The top of a robot's sensor head has an opening through which its parts are fitted and serviced. This panel closes it. Positions are from the middle of the opening, x forward.

- The opening is 74 × 80 mm, the longer side across the head.
- It lies in a recess 80 mm long, 2 mm deep, and as wide as the head, 112 mm. The panel should finish level with the surface before and behind it.
- Pilot holes for 2.9 mm tapping screws stand at x ±32, y ±45.
- A loudspeaker with a 28 mm cone faces upward below the panel, centred at (2, 22). It must be heard.
- No load but handling; dusty rooms.
- One a year.

A flat cover with no load can be the simplest part of the head. Acrylic sheet of 2 mm matches the recess's depth, and a laser leaves it with clean edges that need no finishing.

At 78 × 100 mm it has 1 mm to spare at each end of the recess. It overlaps the opening by 2 mm fore and aft and by 10 mm at the sides, where the screws are. Their holes are 3.4 mm, so that the brittle sheet isn't forced when the pilots are slightly out.

Sound leaves through five slots, 32 mm long and 2 mm wide, set 6 mm apart over the cone. Narrow slots keep out fingers and larger grit, and the 4 mm bars between them remain stiff enough to handle. Fine dust still gets in.

The part in build123d (millimetres):

```python
"""Head panel. Slotted over the loudspeaker."""

from build123d import *

CLEAR = {3: 3.4, 4: 4.5, 5: 5.5, 6: 6.6, 8: 9, 10: 10.5}
HEAD_WALL = 3
HEAD_STEP = 2
HEAD_PANEL = (78, 100)
HEAD_PANEL_SCREWS = (64, 90)
SPEAKER = (32, 32, 22)
SPEAKER_AT = (2, 22)


def grid(dx, dy, z=0):
    return [Pos(x * dx / 2, y * dy / 2, z) for x in (-1, 1) for y in (-1, 1)]


def row(pitch, count=2, z=0):
    return [Pos((k - (count - 1) / 2) * pitch, 0, z) for k in range(count)]


def within(frame, places):
    return [frame * place for place in places]


with BuildPart() as panel:
    with BuildSketch():
        RectangleRounded(*HEAD_PANEL, HEAD_WALL)
        with Locations(*grid(*HEAD_PANEL_SCREWS)):
            Circle(CLEAR[3] / 2, mode=Mode.SUBTRACT)
        with Locations(*within(Pos(*SPEAKER_AT), row(3 * HEAD_STEP, 5))):
            SlotOverall(SPEAKER[1], HEAD_STEP, rotation=90, mode=Mode.SUBTRACT)
    extrude(amount=HEAD_STEP)

result = panel.part
```
